In the back of a servo motor, this part carries the shaft's rear ball bearing and gives the position sensor its register, all on one axis. Measured from the face that sits on the aluminium housing, the housing offers a 72 mm bore and four M5 threads at radius 42 mm from 0°; the bearing, 62 mm outside and 16 mm wide, starts 20 mm ahead, must slide endwise as the motor warms by 60 K, carries 1670 N, and is pushed forward by a wave spring that needs 2.4 mm behind it. The sensor lands 9 mm behind with a pilot 63.95 mm across and 6 mm long and four M4 screws at radius 42 mm from 45°, and a 44 mm quill guides the part over the shaft at assembly; we need 30,000 a year.

The bearing has to slide at every temperature, so its seat is steel like the bearing. An aluminium one would open about 62 × 10×10⁻⁶ × 60 = 0.04 mm more when warm and let the shaft rattle.

The ring is turned from C45. Spigot, flange face and bearing seat are cut in one chucking, so they share an axis. The sensor's register opens at the other end, so it is turned in a second chucking, with the ring held true by its spigot. The seat is then ground to 62.02 mm, 0.02 mm over the bearing, again located from the spigot, and a relief at its end gives the wheel room to run out.

The spigot is 71.95 mm across, which leaves about 5 mm of wall round the bearing. The seat ends 2.4 mm behind the bearing, on a floor that backs the spring. The floor's 44 mm bore fits the quill.

The flange is 96 mm across and 9 mm thick. It has clearance holes for the M5 screws and, between them, M4 threads for the sensor. The 64 mm register is 6.5 mm deep, so the 6 mm pilot never bottoms before the faces meet.

The part in build123d (millimetres):

```python
"""Support ring. z runs rearward from the motor's mounting face; the face that sits on the housing is at z = 146."""

from math import cos, radians, sin, tan
from build123d import *

LEAD_IN = 0.5
TAP_DRILL = {2: 1.6, 3: 2.5, 4: 3.3, 5: 4.2, 6: 5, 8: 6.8}
RUN_OUT = {3: 2, 4: 2, 6: 3, 8: 2}  # drilled below a blind thread
CLEARANCE = {2: 2.2, 3: 3.4, 4: 4.5, 5: 5.5, 6: 6.6}
DRILL_POINT = 140
RELIEF = (2, 0.2)
REAR_BEARING, REAR_BEARING_Z, BEARING_SLIDE = (30, 62, 16), 126, 0.02
SPRING_ROOM = 2.4
SLEEVE_D, SLEEVE_PLAY, SUPPORT_D, SUPPORT_BORE = 72, 0.05, 96, 44
SUPPORT_Z, ENCODER_Z, SUPPORT_SCREW_R = 146, 155, 42
BASE_PILOT_D = 64
BASE_PILOT_H = 6
SPRING_Z = REAR_BEARING_Z + REAR_BEARING[2]


def polar(r, angle):
    return r * cos(radians(angle)), r * sin(radians(angle))


def ring_of(r, count, first=0):
    return [polar(r, first + 360 * k / count) for k in range(count)]


def slope(angle):
    return tan(radians(angle))


SUPPORT_SCREWS = ring_of(SUPPORT_SCREW_R, 4)
ENCODER_SCREWS = ring_of(SUPPORT_SCREW_R, 4, 45)


def outline(corners, plane=Plane.XY):
    """A sketch through corners (x, y) or (x, y, radius)."""
    if sum(a[0] * b[1] - b[0] * a[1] for a, b in zip(corners, [*corners[1:], corners[0]])) < 0:
        corners = corners[::-1]
    with BuildSketch(plane) as sketch:
        Polygon(*[c[:2] for c in corners], align=None)
        for radius in sorted({c[2] for c in corners if len(c) > 2 and c[2]}):
            spots = [Vector(c[:2]) for c in corners if c[2:] == (radius,)]
            fillet([v for v in sketch.vertices() if any((Vector(v) - s).length < 1e-4 for s in spots)], radius)
    return sketch.sketch


def section(*corners):
    """Half of a round piece, through corners (radius, z), ready to revolve about z."""
    return outline(list(corners), Plane.XZ)


def drilled(*steps, point=True):
    """A stepped hole that runs down from z = 0 through (diameter, depth) pairs and ends in the drill's point."""
    d, depth = steps[-1]
    with BuildPart() as hole:
        revolve(section((0, 0), *[(w / 2, -z) for w, z in steps], (0, -depth - point * d / 2 / slope(DRILL_POINT / 2))), Axis.Z)
    return hole.part


def drill_depth(size, depth):
    return depth + RUN_OUT[size]


def tapped(size, depth, mouth=None, through=False, cone=90):
    """A countersunk tapped hole, its thread at the major diameter."""
    mouth = mouth or size + 0.4
    thread = [(mouth, 0), (size, (mouth - size) / 2 / slope(cone / 2)), (size, depth)]
    return drilled(*thread, point=False) if through else drilled(*thread, (TAP_DRILL[size], depth), (TAP_DRILL[size], drill_depth(size, depth)))


SPRING_FLOOR_Z = SPRING_Z + SPRING_ROOM
REGISTER_Z = ENCODER_Z - BASE_PILOT_H - 0.5

sleeve, seat, register, flange = (SLEEVE_D - SLEEVE_PLAY) / 2, REAR_BEARING[1] / 2 + BEARING_SLIDE / 2, BASE_PILOT_D / 2, SUPPORT_D / 2
front, c = REAR_BEARING_Z, LEAD_IN
with BuildPart() as ring:
    revolve(section((seat + 2 * c, front), (sleeve - 2 * c, front), (sleeve, front + 2 * c), (sleeve, SUPPORT_Z, 0.4), (flange - c, SUPPORT_Z), (flange, SUPPORT_Z + c),
                    (flange, ENCODER_Z - c), (flange - c, ENCODER_Z), (register + c, ENCODER_Z), (register, ENCODER_Z - c), (register, REGISTER_Z, 0.4),
                    (SUPPORT_BORE / 2, REGISTER_Z), (SUPPORT_BORE / 2, SPRING_FLOOR_Z), (seat + RELIEF[1], SPRING_FLOOR_Z),
                    (seat + RELIEF[1], SPRING_FLOOR_Z - RELIEF[0]), (seat, SPRING_FLOOR_Z - RELIEF[0]), (seat, front + 2 * c)), Axis.Z)
    with Locations(*SUPPORT_SCREWS):
        Hole(CLEARANCE[5] / 2, 2 * ENCODER_Z)
    with Locations(*[(x, y, ENCODER_Z) for x, y in ENCODER_SCREWS]):
        add(tapped(4, ENCODER_Z - SUPPORT_Z, through=True), mode=Mode.SUBTRACT)

result = ring.part
```
